A removable carrier on an underwater vehicle drops over two fixed blocks and is locked to them from the side. Design the block. It stays on the vehicle, under water and in salt air, and the lock is opened before and after many dives.

- Datum: the seat plane on the plastic shell, and the middle between two seats, 10 mm across and 14 mm apart fore and aft.
- At each seat an M3 × 10 screw comes up through 3.5 mm of shell.
- The carrier is a channel, 20.4 mm wide inside, with its roof 16.5 mm above the datum.
- M3 locking screws of stainless steel come through either flank, 12 mm above the datum and 7 mm fore or aft of the middle.
- One block may carry the whole vehicle when it is lifted by the carrier: 54 N.
- 3,000 a year.

Threads that are worked before and after dives do not belong in plastic, so this is a metal block: 6061-T6, hard anodised against salt water. A 50 µm hard coat grows 25 µm out of each flank of a thread and takes 0.1 mm off its pitch diameter, so the M3 holes are tapped that much oversize before anodising. The locking screws wear the coat off their threads in time, and stainless steel can seize in bare aluminium in salt water, so they get silicone grease whenever the lock is closed.

Nothing in it needs a curve. A length sawn from flat bar is enough, drilled and tapped in a jig. It is 20 mm wide to guide the channel with 0.2 mm each side, and 15 high to stay 1.5 mm below the roof. At 22 mm long, it leaves 4 mm from each hole's centre to the end.

The shell's screws reach 6.5 mm into the block, so the holes from below are tapped 7.5 deep. Their drill points end about 1.2 mm under the cross holes. The cross holes are tapped right through, so a locking screw can enter from either flank and both blocks are the same piece. At 54 N the threads are hardly loaded.

The part in CadQuery (millimetres):

```python
"""Rail block."""

import math
import cadquery as cq

MOUNT_Z = 52
MOUNT = (20, 22, 15)
MOUNT_PITCH = 14
RAIL_LOCK_Z = 64


def tan(degrees):
    return math.tan(math.radians(degrees))


def drilled(d, depth, tap, tap_depth):
    """What a drill leaves: a hole to its full diameter's depth, with the drill's point. Threads are plain, at their major diameter."""
    r, major = d / 2, tap / 2
    return (
        cq.Workplane("XZ")
        .polyline([(0, -0.5), (major, -0.5), (major, tap_depth), (r, tap_depth), (r, depth), (0, depth + r / tan(59))])
        .close()
        .revolve(360, (0, 0), (0, 1))
    )


# Right through for the rail's screws
mount = (
    cq.Workplane("XY")
    .box(*MOUNT, centered=(True, True, False))
    .faces(">X")
    .workplane(origin=(0, 0, RAIL_LOCK_Z - MOUNT_Z))
    .rarray(MOUNT_PITCH, 1, 2, 1)
    .hole(3)
)

# Tapped from below for the shell's screws
screw_hole = drilled(2.5, 8.5, tap=3, tap_depth=7.5)
for y in (-MOUNT_PITCH / 2, MOUNT_PITCH / 2):
    mount = mount.cut(screw_hole.translate((0, y, 0)))

result = mount
```
